- Goes round a transformer's high-voltage winding before it is cast in resin, and helps it against the outward push of a short circuit.
- The winding's outside is a rounded rectangle, 500 x 570 mm with 135 mm corner radii, 436 high. Datum: the middle of one 500 mm face, the front.
- The winding's leads come out at the front, within 70 mm to each side of the datum and 120 above and below.
- The resin's surface lies 7 mm outside the winding, or 38 mm on a panel 140 mm wide that runs up the middle of the front, and at least 4 mm of it must be plain resin.
- Push: up to 0.7 MPa for an instant. The winding holds 7600 mm² of copper in section.
- Resin must soak through. Class F heat.
- 450 a year.

The hoop force is 0.7 x 285 x 436 = 87 kN. The copper could take that at 11 MPa, but the winding's long flats also want to bow outward, and the resin over them would crack. Glass mesh wound tightly round all the sections presses only on the corners, but once cast it lies where the bowing flats stretch most, and reinforces the resin there. Being open, it lets the resin through.

Two millimetres of mesh leave 5 mm of plain resin outside, above the 4 asked for. It covers the winding's full 436 mm.

The leads need an opening, so a window 160 wide and 270 high with 10 mm corners is cut in the front. It clears them by 10 mm at the sides and 15 above and below. Only 166 mm of the height run unbroken across the front, so there the copper and the thicker resin round the terminals must do more of the work.

The part in build123d (millimetres):

```python
"""HV bandage. Glass mesh that bears a short circuit's outward push; the tails come out through its window.
The origin is on the winding's axis, at the bandage's lower edge; the front looks to -Y, and the brief's datum is at (0, -285, 218)."""

from build123d import *

LIMB_X, LIMB_Y = 115, 150  # half the room of the core's limb; the outlines below run round it
WINDING_H = 436
HV_WIRE, ENAMEL, LAYER_MAT, HV_LAYERS = (5, 2.24), 0.16, 1.5, 10  # glass mat lies between all layers, which differ by 560 V at most
LAYER_T = HV_WIRE[1] + ENAMEL
HV_MESH = (96, 97.5)
HV_WINDING = (HV_MESH[1], HV_MESH[1] + HV_LAYERS * LAYER_T + (HV_LAYERS - 1) * LAYER_MAT)
HV_BANDAGE, LEAD_WINDOW = (HV_WINDING[1], HV_WINDING[1] + 2), (160, 270, 10)
PANEL_Y = 323


def round_limb(distance):
    """The outline that runs round a limb at this distance."""
    with BuildSketch() as outline:
        RectangleRounded(2 * (LIMB_X + distance), 2 * (LIMB_Y + distance), distance)
    return outline.sketch


def layer(span, height):
    with BuildPart() as piece:
        with BuildSketch():
            add(round_limb(span[1]))
            add(round_limb(span[0]), mode=Mode.SUBTRACT)
        extrude(amount=height)
    return piece.part


wrap = layer(HV_BANDAGE, WINDING_H)
with BuildPart() as piece:
    add(wrap)
    with BuildSketch(Plane.XZ):
        with Locations((0, WINDING_H / 2)):
            RectangleRounded(*LEAD_WINDOW)
    extrude(amount=PANEL_Y, mode=Mode.SUBTRACT)

result = piece.part
```
